The steering arm of a ride-on stacker tilts between two steel cheeks, each 12 mm thick, and at each end of its tilt both sides of the arm must meet a fixed stop, so 240 stops are needed a year. Each stop sits in a 16.2 mm square hole in a cheek; measured inwards from the cheek's inner face, the arm's 5 mm thick edge runs from 1.2 to 6.2 mm and meets the stop over its full 16 mm height. A driver who pulls with 900 N at the grips, 386 mm from the pivot, loads the pair of stops 56 mm from the pivot, and the cheek's outer face must stay flush.

The pull makes 900 × 386 / 56 = 6.2 kN, or 3.1 kN on each stop. A round pin would meet the arm's edge on a line and dent it. A square bar offers a flat: 16 × 5 mm of contact takes 39 MPa.

Bright 16 mm square S355 bar fits the hole as bought, so the only work is a saw cut to 19 mm. It stands 10 mm into the gap, which covers the arm's edge with 3.8 mm to spare for side play. The load acts 3.7 mm from the cheek's inner face. The bar has play in its hole, so the weld at its outer end, 9 mm deeper, may have to hold it alone: 3.1 kN on a lever of 12.7 mm bends the bar there with 58 MPa, which is little for S355.

At the outside the bar ends 3 mm below the cheek's surface. That pocket is filled with weld and dressed flush, so no bead lies on the inner side, where the arm moves.

CAD program (OpenSCAD, mm):

```openscad
// Stop bar.

$fn = 96;

LUG_T = 12;
STOP_BAR_W = 16;
STOP_BAR_REACH = 10;

// A block between two corners.
module block(x0, x1, y0, y1, z0, z1) {
    translate([x0, y0, z0])
        cube([x1 - x0, y1 - y0, z1 - z0]);
}

block(-STOP_BAR_W / 2, STOP_BAR_W / 2, -STOP_BAR_W / 2, STOP_BAR_W / 2, 3 - LUG_T, STOP_BAR_REACH);
```
